- Part of a small magnetic-fluid brake: it closes the coil's magnetic path at one end, clamps a stack of discs, and forms one wall of the last fluid gap.
- Datum: brake axis.
- It sits round a 14 mm steel post and over a coil of 22 mm outside diameter. The coil's lead, about 2 mm thick, comes up beside the post at 90° and turns there into a 2.5 mm hole in the post's side, centred 1 mm above the plate's underside.
- Below it lie spacers of 31.2 mm outside diameter. The facing disc covers radii from 16 mm outward, across a 0.5 mm gap.
- Three M2 screws come through from above at 13.4 mm radius, at 30, 150 and 270°.
- Room: a 42 mm bore, and 3.5 mm up to a lid that turns. Nothing may touch it.
- Filled with iron-laden silicone oil.
- 20 a year.

It has to carry flux, so it is plain mild steel, laser-cut from 3.04 mm sheet and left uncoated in the oil. Thickness is a compromise with the lid. At the post's edge the plate offers about 123 mm² once the lead's notch is taken off, against 154 mm² in the post. It will therefore saturate before the post does, but more thickness would use up the 0.5 mm left under the lid.

The outside is 41 mm, which gives 0.5 mm all round in the bore and a working ring from 16 to 20.5 mm radius. The hole is 14.1 mm, close on the post to keep the air gap small. A notch of 2 mm radius lets the lead into the hole in the post. The M2 heads are countersunk, so the top stays flat.

CAD program (FreeCAD, mm):

```python
"""Pole plate."""

import math
import FreeCAD as App
import Part
from FreeCAD import Vector

CLEAR = {2: 2.4, 3: 3.4, 4: 4.5, 5: 5.5, 6: 6.6, 8: 8.5}
SINK = {2: 4.48, 3: 6.72, 4: 8.96, 5: 11.2}  # countersinks for ISO 10642
LOBES = 3
POLE_T = 3.04
CORE_D = 41
CORE_POST = 14
STACK_SCREW_R = 13.4


def polar(r, angle):
    return r * math.cos(math.radians(angle)), r * math.sin(math.radians(angle))


def drilled(d, depth, mouth):
    return Part.makeCylinder(d / 2, depth, mouth - Vector(0, 0, depth))


def coned(d, across, mouth):
    height = (across - d) / 2
    return Part.makeCone(d / 2, across / 2, height, mouth - Vector(0, 0, height))


def sunk(shape, d, depth, mouth):
    shape = shape.cut(drilled(CLEAR[d], depth, mouth))
    return shape.cut(coned(CLEAR[d], SINK[d], mouth))


STACK_SCREWS = [polar(STACK_SCREW_R, 270 + k * 360 / LOBES) for k in range(LOBES)]

plate = Part.makeCylinder(CORE_D / 2, POLE_T)
plate = plate.cut(Part.makeCylinder((CORE_POST + 0.1) / 2, POLE_T))
lead = Part.makeCylinder(2, POLE_T, Vector(0, CORE_POST / 2 + 0.5, 0))
plate = plate.cut(lead)  # for the coil's lead

for x, y in STACK_SCREWS:
    plate = sunk(plate, 2, POLE_T, Vector(x, y, POLE_T))

result = plate
Part.show(result)
```
